In a disinfectant fogger, a lift-out tank stands over a shallow bath. The post described here opens the tank's valve and leads its liquid to the bath through a solenoid valve. Take z = 0 at the bath's floor, which is 3 mm polyethylene with a 24 mm hole.

- Tank valve: a 1 mm lead-in from z = 52, then a 14.2 mm sealing bore from z = 53 to 64; above it, through a 9.5 mm opening, a sprung disc, shut at z = 66, must be lifted by 4 mm against 5 N. The tank may sit 3 mm high or 2 mm low.
- Seal: O-ring 11 × 2 mm, squeezed by about 20 %.
- Solenoid cartridge, screwed in from below: M16 × 1.5; from its shoulder, the thread is 10 mm long, the outlets lie at 14 mm, and the sealed 10 mm nose ends at 26 mm.
- Full bath z = 35, overflow z = 44.
- Peroxide and hypochlorous acid; no leaks round the foot.
- 200 a year.

HDPE resists both liquids and can be spin-welded to the polyethylene floor, which closes the joint between post and floor without a gasket. The post is round throughout, so it is turned, and two cross holes are drilled.

A 23.8 mm spigot enters the floor and a 30 mm body stands on it. The body rises to z = 48, above the overflow. From there a 14 mm probe enters the tank's valve. Its groove, 11 mm at the root and centred at z = 58, squeezes the 2 mm cord to 1.6 mm and stays in the sealing bore though the tank sit high or low.

A 7 mm nose reaches z = 70 and lifts the disc by 4 mm; with the tank 3 mm high, 1 mm is left. The disc covers the nose's end, so liquid enters by a 3 mm cross hole at z = 67 and runs down a 4 mm passage.

Below, a 10 mm bore seals the cartridge's nose, and the M16 thread is cut in the foot. A 4 mm cross hole at z = 10 meets the cartridge's outlets and opens into the bath. Through it the bath also reaches the thread, which does not seal: an EPDM ring under the cartridge's shoulder must close it against the foot's flat end.

The 10 mm bore begins at z = 13.5, where the 14.5 mm core hole ends. A sharp step there can cut the nose's seal as the cartridge is screwed in, and then the tank runs into the bath past the shut valve. So this mouth has a smooth lead-in 1.5 mm long at 20° to the axis, which opens it to 11.1 mm and leaves 7 mm of bore round the nose for the seal.

CAD program (build123d, mm):

```python
"""Feed post. Spin-welded into the sump's floor, z = 0. The tank plugs on to it, and its liquid reaches the bath only through the solenoid valve in its foot."""

from build123d import *

PITCH = {3: 0.5, 4: 0.7, 5: 0.8, 6: 1, 8: 1.25, 16: 1.5, 20: 1.5}
TAP_DRILL = {3: 2.5, 4: 3.3, 5: 4.2, 6: 5, 8: 6.8, 16: 14.5, 20: 18.5}
LEAD_IN = 0.5
WALL = 3  # the bath's polyethylene sheet
CASE_TOP = 697
BASIN_TOP = CASE_TOP + WALL
SUMP_Z = 630
VALVE_BOSS = (35, 9, 25)
VALVE_SEAT = 11
VALVE_LIFT = 4
FEED_POST, FEED_SPIGOT = (30, 48), (24, 4)  # across, and its end from the sump's floor
PROBE, PROBE_NOSE = (14, 62), 7  # enters the tank's valve
PROBE_SEAL, PROBE_GROOVE = (11, 2), (2.5, 58)  # squeezed 20 %; the groove: wide, its middle
FEED_THREAD, FEED_THREAD_L, FEED_BORE, FEED_NECK = 16, 13, (10, 44), 4  # the solenoid valve's cavity, and the passage above it
FEED_MOUTH = (11.1, 1.5)  # the bore's lead-in for the nose's seal, smooth, 20 degrees to the axis: across, long
FEED_INLET, FEED_OUTLET = (3, 67), (4, 10)  # cross holes: diameter, height
GASKET_SEATED = 2
TANK_Z = (BASIN_TOP + GASKET_SEATED, 1012)
TANK_PLUG = 8
DOWN = (0, 0, -1)
ON = (Align.CENTER, Align.CENTER, Align.MIN)
UNDER = (Align.CENTER, Align.CENTER, Align.MAX)


def aim(at, way):
    return Plane(at, z_dir=way).location


def drill_depth(d, depth):
    """The core hole under a blind thread."""
    return depth + 3 * PITCH[d]


def tapped(d, depth):
    """Blind threads at the current locations."""
    Cylinder(d / 2, depth, align=UNDER, mode=Mode.SUBTRACT)
    Cylinder(TAP_DRILL[d] / 2, drill_depth(d, depth), align=UNDER, mode=Mode.SUBTRACT)


def section(points):
    """A half section (r, z) to revolve."""
    with BuildSketch() as half:
        Polygon(*points, align=None)
    return Plane.XZ * half.sketch


VALVE_Z = TANK_Z[0] - TANK_PLUG - VALVE_BOSS[1]
PROBE_TIP = VALVE_Z + VALVE_SEAT + VALVE_LIFT - SUMP_Z


def feed_post_outside():
    (body, shoulder), (spigot, below), (probe, top), nose = FEED_POST, FEED_SPIGOT, PROBE, PROBE_NOSE / 2
    root = [(spigot / 2 - 0.1, -below), (spigot / 2 - 0.1, 0), (body / 2, 0), (body / 2, shoulder)]
    return root + [(probe / 2, shoulder), (probe / 2, top - 1.5), (probe / 2 - 1.5, top), (nose, top), (nose, PROBE_TIP - LEAD_IN), (nose - LEAD_IN, PROBE_TIP)]


root, (low, high) = PROBE_SEAL[0] / 2, (PROBE_GROOVE[1] + k * PROBE_GROOVE[0] / 2 for k in (-1, 1))
with BuildPart() as post:
    revolve(section([(0, -FEED_SPIGOT[1]), *feed_post_outside(), (0, PROBE_TIP)]), Axis.Z)
    revolve(section([(root, low), (PROBE[0], low), (PROBE[0], high), (root, high)]), Axis.Z, mode=Mode.SUBTRACT)
    Hole(FEED_NECK / 2)
    Cylinder(FEED_BORE[0] / 2, FEED_BORE[1], align=ON, mode=Mode.SUBTRACT)
    with Locations(aim((0, 0, -FEED_SPIGOT[1]), DOWN)):
        tapped(FEED_THREAD, FEED_THREAD_L)
    with Locations((0, 0, drill_depth(FEED_THREAD, FEED_THREAD_L) - FEED_SPIGOT[1])):  # where the core hole ends
        Cone(FEED_MOUTH[0] / 2, FEED_BORE[0] / 2, FEED_MOUTH[1], align=ON, mode=Mode.SUBTRACT)
    for d, z in (FEED_INLET, FEED_OUTLET):
        with Locations(aim((0, 0, z), (0, 1, 0))):
            Hole(d / 2)

result = post.part
```
